- This part closes a 25 g toy quadcopter from above; 100,000 a year, and it will be crashed.
- Datum: middle of the motor square, on the seam with the lower body.
- Motor cans: 6.0 mm, on a 38 mm square, tops 7.0 up. They must not lift. Propeller hubs, 2.7 mm, turn just above them.
- Lower body: at each outer corner a sprung bar, inner radius 5.3 about the motor axis, underside 1.4 up, over a 52° opening.
- Main board: top face 1.8 up, to be clamped. Thread-forming 1.4 mm screws come up through it, 17 out on the diagonals, to 5.5 up. Its four LEDs, 19.2 out on the diagonals, shine up through the arms.
- Upper board: top face 5.6 up; it must stay on its plugs. Its 0.6 W of heat needs air that crosses from flank to flank.
- Camera: 5.6 mm square base, 4.4 mm barrel, axis on the seam, back 10.1 ahead.
- Power socket: 5.4 x 3 mm at the tail, centre 2.5 right and 0.9 up.
- Aerial wires leave by the left flank and the tail.

Camera, socket and aerials all lie at or near the seam, so their openings are notches in the rim. The whole shell then draws straight off a two-plate mould. It is ABS with a 1 mm wall.

Over each motor an egg-shaped pod has its inner roof 7.2 mm up, 0.2 mm above the can, which stops it from lifting. Three ribs inside the pod find the can before the latch engages. The hub hole is at least 3.5 mm across, clear of the 2.7 mm hub.

A 36° tab on each pod reaches 5.6 mm radius and hooks about 0.3 mm under the sprung bar. A chamfer below it leads it in.

Four bosses, 2.8 mm across with 1.1 mm pilots, press on the main board and give each screw 3.7 mm of depth, its point included. Two pins end 0.2 mm above the upper board, so it can't leave its plugs.

CAD program (FreeCAD, mm):

```python
"""Top shell. The nose points to -y, the craft's left side to +x; the feet stand on z = 0, 11.7 below the seam."""

import FreeCAD as App
import Part
from FreeCAD import Vector
import math

PITCH = 38  # side of the motor square
ARM = PITCH / math.sqrt(2)  # centre to motor axis
ARMS = (225, 315, 45, 135)  # front right, front left, rear left, rear right
SENSES = (1, -1, 1, -1)  # their rotors: 1 is anticlockwise from above
SEAM = 11.7  # where shell and frame meet; the lens looks out at this height
WAIST = 11.6  # centre to flank, at the seam
ARM_HALF = 3.6  # half an arm's width, at the seam
POD_R = 5.05  # motor pod, at the seam
POD_BLEND = 0.6  # where an arm runs into its pod
DRAFT = 1.5
SHELL_WALL = 1
CROWN, ARM_TOP = 22.6, 17.8  # height of the back in the middle and at the motors
FULLNESS, WAIST_FADE, LEAN = 2.2, 0.6, 0.06  # the back's section: superellipse power, narrowing of the waist, side draft
POD_CURVE = [(POD_R, SEAM), (4.9, 14.4), (4.45, 16.9), (3.8, 18.9)]  # radius, height
COLLARS = [(3.65, 20.1), (2.65, 21.2)]  # radius, top
HUB_HOLE = 3.6
POD_ROOF = 18.9  # inside, over the motor can
TAB_R, TAB_H, TAB_ANGLE = 5.6, 1.2, 36  # latch tab on each pod; no prouder than the loop can spring
TAB_LEAD_IN = 0.35  # chamfer under each tab
VENTS = [((22, 1.7), (20.6, 0.85)), ((20.2, 2.2), (18.7, 1.3))]
VENT_W, VENT_FLOOR = 0.6, 16
BREATHERS, BREATHER_D = [(10, -7.9), (-6.7, 8.2)], 1  # holes in the back
FLANK_SLOT = (14, 2.6)  # length, height; air crosses the boards from one flank to the other
AERIAL_NOTCH = (-7.8, 2.4, 3)  # x, width at the rim, height; it narrows upward and gathers the Wi-Fi aerial as the shell closes
TAIL_HOOD = (7.4, 3.5)  # width, height; over the power socket
ARM_PIPS, PIP_PITCH, PIP_D, PIP_H = 16.4, 1.2, 0.7, 0.2
HOOD_W, HOOD_H, HOOD_Y = 7.4, 3.8, -12.3  # camera hood: width, height each side of the seam, front face
BARREL_D, BARREL_Y, LENS_HOLE = 6.2, -14.6, 3.9
STOPS, STOP_D, STOP_GAP = [(6.2, 4.2), (-6.2, -4.2)], 1.2, 0.2  # pins that keep the Wi-Fi board on its headers
BOX_BOTTOM = 1.2
BOX_FLOOR = 1.2
BAY_FLOOR = BOX_BOTTOM + BOX_FLOOR
SCREW_AT = 17
SCREW_PILOT = 1.1
BOSS_D = 2.8
MOTOR_D = 6
CELL_T = 6
CELL_TAPE, CELL_SWELL = 0.1, 0.6
TRAY_WALL = 0.7
CELL_Z = BAY_FLOOR + TRAY_WALL
BAY_TOP = CELL_Z + CELL_TAPE + CELL_T + CELL_SWELL
ROOF_TOP = BAY_TOP + 1.2  # the bay's roof parts the cell from the flight board
SOCKET_AT = (-2.5, 13.1, 12.6)
SOCKET_SIZE, SOCKET_PLAY = (5.4, 5, 3), 0.1
BOARD_T, WIFI_T = 1, 0.8
BOARD_Z = ROOF_TOP + 1.5  # room for the parts on its underside
BOARD_TOP = BOARD_Z + BOARD_T
HEADER_H = 1
RECEPTACLE_H = 2
STACK = HEADER_H + RECEPTACLE_H  # gap between the boards
WIFI_Z = BOARD_TOP + STACK
WIFI_TOP = WIFI_Z + WIFI_T
CAMERA_BASE, CAMERA_BACK, CAMERA_BASE_T = 5.6, -10.1, 1.25
CAMERA_BARREL = 4.4
CAMERA_BARREL_L = 3.5
ORIGIN, X_AXIS, Y_AXIS, Z_AXIS = Vector(0, 0, 0), Vector(1, 0, 0), Vector(0, 1, 0), Vector(0, 0, 1)


def on_arm(angle, along, across=0, z=0):
    return App.Rotation(Z_AXIS, angle).multVec(Vector(along, across, z))


def on_each_arm(shape, along):
    """Four copies of a shape, at that distance from the middle, with their +x side outward."""
    return [shape.translated(Vector(along, 0, 0)).rotated(ORIGIN, Z_AXIS, angle) for angle in ARMS]


def spine(radius):
    """Height of the shell's back at that distance from the middle."""
    return ARM_TOP + (CROWN - ARM_TOP) * math.cos(radius / ARM * math.pi / 2) ** 2


def pip_places(first, hand):
    """One pip for a rotor that turns clockwise, two for one that turns anticlockwise."""
    return [first, first + PIP_PITCH] if hand > 0 else [first]


def blend_radius(waist, half):
    """Radius of the arc that joins two arms and passes through the waist."""
    return (waist - half * math.sqrt(2)) / (math.sqrt(2) - 1)


def path(points):
    """Lines in the XZ plane through (radius, height) corners; a third number rounds that corner."""
    corners = [Vector(p[0], 0, p[1]) for p in points]
    edges, start = [], corners[0]
    for k in range(1, len(points)):
        corner = corners[k]
        if len(points[k]) > 2:
            radius = points[k][2]
            before = (corners[k - 1] - corner).normalize()
            after = (corners[k + 1] - corner).normalize()
            half = before.getAngle(after) / 2
            inward = (before + after).normalize()
            first = corner + before * (radius / math.tan(half))
            middle = corner + inward * (radius / math.sin(half) - radius)
            last = corner + after * (radius / math.tan(half))
            edges += [Part.makeLine(start, first), Part.Arc(first, middle, last).toShape()]
            start = last
        else:
            edges.append(Part.makeLine(start, corner))
            start = corner
    return edges


def revolved(points, angle=360):
    """A solid turned about z from (radius, height) corners; a third number rounds that corner."""
    profile = Part.Face(Part.Wire(path([*points, points[0]])))
    return profile.revolve(ORIGIN, Z_AXIS, angle).rotated(ORIGIN, Z_AXIS, -(angle % 360) / 2)


def drafted(x0, x1, y0, y1, z0, z1, draft=DRAFT):
    """A block that has its full size at z0 and narrows toward z1."""
    outlines = []
    for z in (z0, z1):
        inset = abs(z - z0) * math.tan(math.radians(draft))
        left, right = min(x0, x1) + inset, max(x0, x1) - inset
        front, rear = min(y0, y1) + inset, max(y0, y1) - inset
        outlines.append(Part.makePolygon([
            Vector(left, front, z),
            Vector(right, front, z),
            Vector(right, rear, z),
            Vector(left, rear, z),
            Vector(left, front, z),
        ]))
    return Part.makeLoft(outlines, True, True)


def pip():
    """A raised dot that stands on z = 0, with its root below."""
    return revolved([(0, -0.4), (PIP_D / 2 + 0.05, -0.4), (PIP_D / 2 - 0.05, PIP_H), (0, PIP_H)])


def pod_creases(part, z0, z1):
    """The edges, between two heights, along which the arms run into their pods."""
    def crease(edge):
        middle = edge.CenterOfMass
        along, across = (abs(middle.x) + abs(middle.y)) / math.sqrt(2), abs(abs(middle.x) - abs(middle.y)) / math.sqrt(2)
        return z0 < middle.z < z1 and ARM - POD_R < along < ARM - 2 and across > ARM_HALF / 2 and edge.BoundBox.ZLength > 2
    return [edge for edge in part.Edges if crease(edge)]


def back_rib(step, inset):
    """One of the ribs from rim to spine that shape half an arm; step runs from 0 at the waist to 1 at the motor."""
    points = []
    for k in range(13):
        turn = math.pi / 2 * k / 12
        rise = math.sin(turn)
        width = max(1 - rise**FULLNESS, 0) ** (1 / FULLNESS) * (1 - LEAN * rise)
        half, waist = (ARM_HALF - inset) * width, (WAIST - inset) * width**WAIST_FADE
        blend, start = blend_radius(waist, half), waist / math.sqrt(2)
        along = start + (ARM - start) * step
        arc = blend - math.sqrt(blend**2 - max(half + blend - along, 0) ** 2)
        flare = (start - half) ** 2 / (along - half) if width else 0  # higher up, the arms flare sooner into the crown
        across = half + width * arc + (1 - width) * flare
        top = spine(math.hypot(along, across)) - inset
        points.append(Vector(along, across, SEAM + (top - SEAM) * rise))
    curve = Part.BSplineCurve()
    curve.interpolate(Points=points, Parameters=[float(k) for k in range(13)])
    return curve.toShape()


def back(inset=0.0):
    """The X-shaped back, lofted through its ribs and mirrored eight times; inset gives the room under it."""
    ribs = [back_rib(k / 16, inset) for k in range(17)]
    skin = Part.makeLoft([Part.Wire([rib]) for rib in ribs], False, False, False, 8).Faces[0]
    end = ribs[-1].mirror(ORIGIN, Y_AXIS)
    foot = ribs[-1].valueAt(0)
    cap = Part.Face(Part.Wire([ribs[-1], end, Part.makeLine(Vector(foot.x, -foot.y, foot.z), foot)]))
    faces = []
    for angle in ARMS:
        turn = App.Placement(ORIGIN, App.Rotation(Z_AXIS, angle)).toMatrix()
        for face in (skin, skin.mirror(ORIGIN, Y_AXIS)):
            faces += face.transformGeometry(turn).Faces
    faces += [cap.rotated(ORIGIN, Z_AXIS, angle) for angle in ARMS]
    rim = [edge for face in faces for edge in face.Edges if edge.CenterOfMass.z < SEAM + 0.01]
    faces.append(Part.Face(Part.Wire(Part.sortEdges(rim)[0])))
    shell = Part.makeCompound(faces)
    shell.sewShape()
    solid = Part.makeSolid(shell.Shells[0])
    if not solid.isValid():
        solid.fix(1e-7, 1e-7, 1e-3)
    return solid


def pod():
    """Egg-shaped motor pod with its two collars and the latch tab, which points along +x."""
    (low_r, low_z), (top_r, top_z) = COLLARS
    curve = Part.BSplineCurve()
    curve.interpolate(Points=[Vector(r, 0, z) for r, z in POD_CURVE], InitialTangent=Vector(-0.03, 0, 1), FinalTangent=Vector(-0.38, 0, 1))
    rest = path([POD_CURVE[-1], (low_r + 0.04, POD_CURVE[-1][1]), (low_r, low_z, 0.25), (top_r + 0.04, low_z), (top_r, top_z, 0.25), (0, top_z), (0, SEAM), POD_CURVE[0]])
    egg = Part.Face(Part.Wire([curve.toShape(), *rest])).revolve(ORIGIN, Z_AXIS, 360)
    tab = revolved([(POD_R - 0.5, SEAM), (TAB_R, SEAM), (TAB_R - 0.03, SEAM + TAB_H), (POD_R - 0.5, SEAM + TAB_H)], TAB_ANGLE)
    return egg.fuse(tab).removeSplitter()


def pod_room():
    """Inside of a pod: three ribs find the motor can before the tab meets its loop, and the seat above them stops the can from lifting."""
    seat = MOTOR_D / 2 + 0.05
    inner = [(r - SHELL_WALL, z) for r, z in POD_CURVE[:2]]
    rib = revolved([(POD_R - SHELL_WALL + 0.1, SEAM + 0.2), (seat + 0.12, SEAM + 1.5), (seat + 0.07, POD_ROOF - 1), (POD_R, POD_ROOF - 1)], 16)
    room = revolved([(0, SEAM), *inner, (3.65, 16.4), (seat + 0.03, POD_ROOF - 1), (seat, POD_ROOF), (0, POD_ROOF)])
    return room.cut([rib.rotated(ORIGIN, Z_AXIS, angle) for angle in (-100, 0, 100)])


def tab_lead_in():
    """What the chamfer under a latch tab takes away."""
    slope = 1.5
    return revolved([(TAB_R - TAB_LEAD_IN, SEAM), (TAB_R + 0.5, SEAM), (TAB_R + 0.4, SEAM + slope * (TAB_LEAD_IN + 0.05)), (TAB_R + 0.05, SEAM + slope * (TAB_LEAD_IN + 0.05))], TAB_ANGLE + 10)


def nose(side):
    """Camera hood and lens barrel, above (1) or below (-1) the seam."""
    hood = drafted(-HOOD_W / 2, HOOD_W / 2, HOOD_Y, CAMERA_BACK + 0.6 * (side > 0), SEAM, SEAM + side * HOOD_H)
    hood = hood.makeFillet(0.3, [e for e in hood.Edges if abs(e.CenterOfMass.z - SEAM) > 0.1 and e.CenterOfMass.y < CAMERA_BACK - 0.3])
    barrel = revolved([(0, 0), (BARREL_D / 2 + 0.1, 0), (BARREL_D / 2, HOOD_Y - BARREL_Y + 0.4, 0.2), (LENS_HOLE / 2, HOOD_Y - BARREL_Y + 0.5), (0, HOOD_Y - BARREL_Y + 0.5)], 180)
    barrel = barrel.rotated(ORIGIN, Z_AXIS, 90 * side).rotated(ORIGIN, X_AXIS, 90).translated(Vector(0, HOOD_Y + 0.5, SEAM))
    return hood.fuse(barrel).removeSplitter()


def camera_room():
    """Pocket for the camera head, half in the shell and half in the frame."""
    half, bore = CAMERA_BASE / 2 + 0.1, CAMERA_BARREL / 2 + 0.05
    blocks = []
    for side in (1, -1):
        blocks.append(drafted(-half, half, CAMERA_BACK - CAMERA_BASE_T - 0.1, CAMERA_BACK + 1.5, SEAM, SEAM + side * (half - 0.05), 1))
        blocks.append(drafted(-half - 0.35, half + 0.35, CAMERA_BACK - CAMERA_BASE_T - 0.45, CAMERA_BACK + 1.5, SEAM, SEAM + side * 0.7, 30))  # lead-in
    steps = [(0, 1), (bore, 1), (bore, CAMERA_BARREL_L + 0.1), (LENS_HOLE / 2, CAMERA_BARREL_L + 0.15), (LENS_HOLE / 2, 5), (0, 5)]
    barrel = revolved(steps).rotated(ORIGIN, X_AXIS, 90).translated(Vector(0, CAMERA_BACK, SEAM))
    return blocks[0].multiFuse([*blocks[1:], barrel]).removeSplitter()


def socket_room(side):
    """Notch for the power socket, above (1) or below (-1) the seam."""
    x, y, z = SOCKET_AT
    half = SOCKET_SIZE[0] / 2 + SOCKET_PLAY + 0.1
    return drafted(x - half, x + half, WAIST - 2.5, y + 1, SEAM, z + side * (SOCKET_SIZE[2] / 2 + SOCKET_PLAY), 2)


def tail_hood():
    (x, y, _), (width, height) = SOCKET_AT, TAIL_HOOD
    hood = drafted(x - width / 2, x + width / 2, WAIST - 1.2, y - 0.2, SEAM, SEAM + height)
    return hood.makeFillet(0.3, [e for e in hood.Edges if e.CenterOfMass.z > SEAM + 0.1 and e.CenterOfMass.y > WAIST - 0.8])


def shell_notches():
    """Openings in the shell's rim: a slot in each flank, and at the tail the ways for the power socket and the Wi-Fi aerial."""
    (slot_l, slot_h), (x, width, height) = FLANK_SLOT, AERIAL_NOTCH
    slots = [drafted(side * (WAIST - 2), side * (WAIST + 3), -slot_l / 2, slot_l / 2, SEAM, SEAM + slot_h, 3) for side in (1, -1)]
    return [*slots, socket_room(1), drafted(x - width / 2, x + width / 2, WAIST - 1.5, WAIST + 4, SEAM, SEAM + height, 10)]


def slot_outline(a, b, radius, z):
    """A slot at height z whose round ends are centred on a and b."""
    a, b = Vector(a.x, a.y, z), Vector(b.x, b.y, z)
    tip = (b - a).normalize() * radius
    side = Vector(-tip.y, tip.x, 0)
    return Part.Wire([
        Part.makeLine(a - side, b - side),
        Part.Arc(b - side, b + tip, b + side).toShape(),
        Part.makeLine(b + side, a + side),
        Part.Arc(a + side, a - tip, a - side).toShape(),
    ])


def shell_openings():
    """Vents that the LEDs shine through, breather holes, and the holes for the propeller hubs."""
    pins = []
    height = CROWN - VENT_FLOOR
    flare = height * math.tan(math.radians(0.7))
    vent_r, breather_r = VENT_W / 2 - 0.03, BREATHER_D / 2 - 0.05
    for angle in ARMS:
        for side in (1, -1):
            for ends in VENTS:
                a, b = (on_arm(angle, along, side * across) for along, across in ends)
                pins.append(Part.makeLoft([slot_outline(a, b, vent_r, VENT_FLOOR), slot_outline(a, b, vent_r + flare, CROWN)], True, True))
    for x, y in BREATHERS:
        pins.append(Part.makeCone(breather_r, breather_r + flare, height, Vector(x, y, VENT_FLOOR)))
    for angle in ARMS:
        pins.append(Part.makeCone(HUB_HOLE / 2 - 0.05, HUB_HOLE / 2 + 0.03, 4, on_arm(angle, ARM, z=POD_ROOF)))
    return pins


def shell_skin():
    """The shell's outside, as one solid."""
    skin = back().multiFuse(on_each_arm(pod(), ARM)).removeSplitter()
    skin = skin.makeFillet(POD_BLEND, pod_creases(skin, SEAM, POD_ROOF))
    skin = skin.multiFuse([nose(1), tail_hood()]).removeSplitter()
    pips = [pip().translated(on_arm(angle, along, z=spine(along))) for angle, sense in zip(ARMS, SENSES) for along in pip_places(ARM_PIPS, sense)]
    return skin.multiFuse(pips).removeSplitter()


def shell_room():
    """All that is hollow in the shell, seen from below."""
    room = back(SHELL_WALL).multiFuse(on_each_arm(pod_room(), ARM)).removeSplitter()
    room = room.multiFuse(on_each_arm(tab_lead_in(), ARM))
    return room.multiFuse([camera_room(), *shell_notches()]).removeSplitter()


def shell_bosses():
    """Four screw bosses with their pilot holes, which clamp the flight board, and two stops over the Wi-Fi board."""
    pilot = [(0, BOARD_TOP), (SCREW_PILOT / 2 + 0.2, BOARD_TOP), (SCREW_PILOT / 2, BOARD_TOP + 0.3), (SCREW_PILOT / 2 - 0.05, ARM_TOP), (0, ARM_TOP)]
    bosses = [Part.makeCone(BOSS_D / 2, BOSS_D / 2 + 0.1, CROWN - BOARD_TOP, on_arm(angle, SCREW_AT, z=BOARD_TOP)) for angle in ARMS]
    bosses += [Part.makeCone(STOP_D / 2 - 0.05, STOP_D / 2 + 0.05, CROWN - WIFI_TOP, Vector(x, y, WIFI_TOP + STOP_GAP)) for x, y in STOPS]
    bosses = Part.makeCompound(bosses).common(back(SHELL_WALL / 2))
    return bosses.cut(on_each_arm(revolved(pilot), SCREW_AT))


shell = shell_skin().cut(shell_room()).removeSplitter()
shell = shell.multiFuse(shell_bosses().Solids).removeSplitter()
shell = shell.cut(shell_openings()).removeSplitter()

result = shell
Part.show(result)
```
